- Turns with a robot's wheel and brings the belt's torque to it.
- Datum: mid-wheel, z along the axle toward the pulley.
- Two 6001 bearings, bore 12, at z = -31 to -23 and 23 to 31. Their inner rings turn with the shaft and must not creep. Each is kept on by a 12 × 1 circlip at its outer face.
- Wheel hub: bore 14, from z = -20 to 20, keyed 4 × 4 × 16 and without end play. It goes on from the negative end.
- Pulley with taper bush: bore 12, z = 32.7 to 55, keyed 4 × 4 × 16 at z = 43.
- The robot's side plane is at z = 57.
- Loads: 554 N across the middle, 300 N belt pull at z = 43, 4.3 Nm either way.
- Indoor use; 400 a year.

Worst bending is at mid-wheel: 554 N × 54 mm / 4 = 7.5 Nm. On Ø14 with the keyway cut out that is about 34 MPa, low for C45 even in rotation. So the bores set the diameters, not strength.

The shaft is turned, its keyways are milled and its seats ground. The hub's seat is Ø14.03, a press fit, and ends at a 3 mm collar of Ø15.8. The hub is pressed up to the collar, which leaves it no end play. The collar's other side stops one bearing, and the end of the hub's seat stops the other.

Both bearing journals are Ø12.005, tight enough that the inner rings don't creep. Beyond the outer circlip groove the stub drops to Ø11.98, so that bearing slides over it before it meets its press fit. The grooves are Ø11.5 × 1.1. The shaft ends at z = 56.5, just inside the robot's side.

The part in FreeCAD (millimetres):

```python
"""Wheel shaft."""

import FreeCAD as App
import Part
from FreeCAD import Vector

HUB_END = 20
SHAFT_D, SHAFT_FROM, SHAFT_TO = 12, -34, 56.5
JOURNAL_D, STUB_D = SHAFT_D + 0.005, SHAFT_D - 0.02  # k5 under the inner rings; f7 under the pulley, so that the outer bearing slides over it
HUB_BORE, HUB_PRESS, COLLAR_D = 14, 0.03, 15.8  # the hub is pressed on against the collar; the bearings stop on collar and seat
KEY_W = 4
KEY_L = 16
KEY_SEAT = 2.5
CLIP_GROOVE_D, CLIP_GROOVE_W = 11.5, 1.1  # DIN 471 12 x 1
BEARING_W = 8
CHEEK_IN = 26
CHEEK_T = 5
CHEEK_OUT = CHEEK_IN + CHEEK_T
BEARING_FROM = CHEEK_OUT - BEARING_W
CLIP_AT = CHEEK_OUT + 0.1
PULLEY_FROM = 33.5
PULLEY_W = 19
PULLEY_MIDDLE = PULLEY_FROM + PULLEY_W / 2
SIDES = (1, -1)

KEYS = [(HUB_BORE / 2 - KEY_SEAT, 0), (SHAFT_D / 2 - KEY_SEAT, PULLEY_MIDDLE)]  # each keyway's floor and middle
SHAFT_STEPS = [(JOURNAL_D, SHAFT_FROM, -BEARING_FROM), (HUB_BORE + HUB_PRESS, -BEARING_FROM, HUB_END), (COLLAR_D, HUB_END, BEARING_FROM),
               (JOURNAL_D, BEARING_FROM, CLIP_AT + CLIP_GROOVE_W / 2), (STUB_D, CLIP_AT + CLIP_GROOVE_W / 2, SHAFT_TO)]
SHAFT_LEAD, SEAT_LEAD = 0.5, 0.2


def circles_at(shape, z):
    """The round edges at height z."""
    return [e for e in shape.Edges if isinstance(e.Curve, Part.Circle) and abs(e.Curve.Center.z - z) < 0.01]


steps = [Part.makeCylinder(d / 2, end - start, Vector(0, 0, start)) for d, start, end in SHAFT_STEPS]
shaft = steps[0].multiFuse(steps[1:]).removeSplitter()
shaft = shaft.makeChamfer(SHAFT_LEAD, circles_at(shaft, SHAFT_FROM) + circles_at(shaft, SHAFT_TO))
seat_rim = max(circles_at(shaft, -BEARING_FROM), key=lambda e: e.Curve.Radius)
shaft = shaft.makeChamfer(SEAT_LEAD, [seat_rim])

for s in SIDES:
    near, far = s * CLIP_AT, s * (CLIP_AT + CLIP_GROOVE_W)
    base = Vector(0, 0, min(near, far))
    ring = Part.makeCylinder(SHAFT_D, CLIP_GROOVE_W, base).cut(Part.makeCylinder(CLIP_GROOVE_D / 2, CLIP_GROOVE_W, base))
    shaft = shaft.cut(ring)

for floor, z in KEYS:
    r = KEY_W / 2
    low, high = z - KEY_L / 2 + r, z + KEY_L / 2 - r
    a, b = Vector(floor, r, low), Vector(floor, r, high)
    c, d = Vector(floor, -r, high), Vector(floor, -r, low)
    slot = Part.Wire([
        Part.LineSegment(a, b).toShape(),
        Part.Arc(b, Vector(floor, 0, high + r), c).toShape(),
        Part.LineSegment(c, d).toShape(),
        Part.Arc(d, Vector(floor, 0, low - r), a).toShape(),
    ])
    shaft = shaft.cut(Part.Face(slot).extrude(Vector(KEY_W, 0, 0)))

result = shaft
Part.show(result)
```
